A 5 mm armature slides inside this sleeve, which keeps air at up to 10 bar out of the solenoid's coil and must not draw the magnetic flux away from the armature; 100,000 are needed a year. From its open front end, the housing offers a shoulder with an 8 mm opening and an 8.8 mm bore behind it; a 7 × 1 O-ring seals in that bore, and a washer, 5.9 mm inside and 8.6 outside, clamps the sleeve from behind at 2.1 mm. A steel yoke with a 5.9 mm eye surrounds the rest; from the back, a core with a 3.5 × 1 O-ring on a 3.5 mm root and a 5.125 mm shoulder is pressed in until its face is 11.35 mm from the front, and it reaches 7.45 mm back from there before it widens to 5.8.

Flux should cross into the armature, so the wall must be non-magnetic and thin. Free-cutting brass does that and turns cleanly. With 5.1 mm inside and 5.8 outside, the wall is 0.35 mm; 10 bar stresses it to 1 × 2.55 / 0.35 = 7 MPa.

The front rim, 8.6 × 0.6 mm, catches on the housing's shoulder. A 7.2 mm step behind it ends at 2.1 mm, where the washer bears, and leaves the O-ring 0.8 mm, a 20% squeeze.

The tube is 18.5 mm long, so the core can go 0.3 mm deeper before its wide tail touches, which leaves room to set the lift. A lead-in from 5.5 to 5.1 mm protects the core's seal.

The press strains the wall by 0.5%, past yield, so the grip is to be proved by a push-out test. The hole is drilled and reamed while the bar is still thick, and the outside is thinned afterwards.

The model, in build123d:

```python
"""Guide tube."""

from build123d import *

SLOPE = 3
COLLAR_L = 5.1
TUBE_X, TUBE_L, TUBE_ID, TUBE_OD, TUBE_MOUTH, TUBE_RIM, RIM_T, STEP_D = -2, 18.5, 5.1, 5.8, 5.5, 8.6, 0.6, 7.2
WASHER_T = 1
STEP_L = COLLAR_L + TUBE_X - WASHER_T
ON_FLOOR = (Align.CENTER, Align.CENTER, Align.MIN)
CUT = Mode.SUBTRACT


def along_x(d, x0, x1, y=0, z=0, mode=CUT):
    with Locations(((x0 + x1) / 2, y, z)):
        Cylinder(d / 2, abs(x1 - x0), rotation=(0, 90, 0), mode=mode)


def lead_in(mouth, bore, start, way, mode=CUT):
    with Locations(Plane(start, z_dir=way)):
        Cone(mouth / 2, bore / 2, SLOPE * (mouth - bore) / 2, align=ON_FLOOR, mode=mode)


with BuildPart() as p:
    for d, length in ((TUBE_OD, TUBE_L), (STEP_D, STEP_L), (TUBE_RIM, RIM_T)):
        along_x(d, -length, 0, mode=Mode.ADD)
    along_x(TUBE_ID, -TUBE_L, 0)
    lead_in(TUBE_MOUTH, TUBE_ID, (-TUBE_L, 0, 0), (1, 0, 0))

result = p.part
```
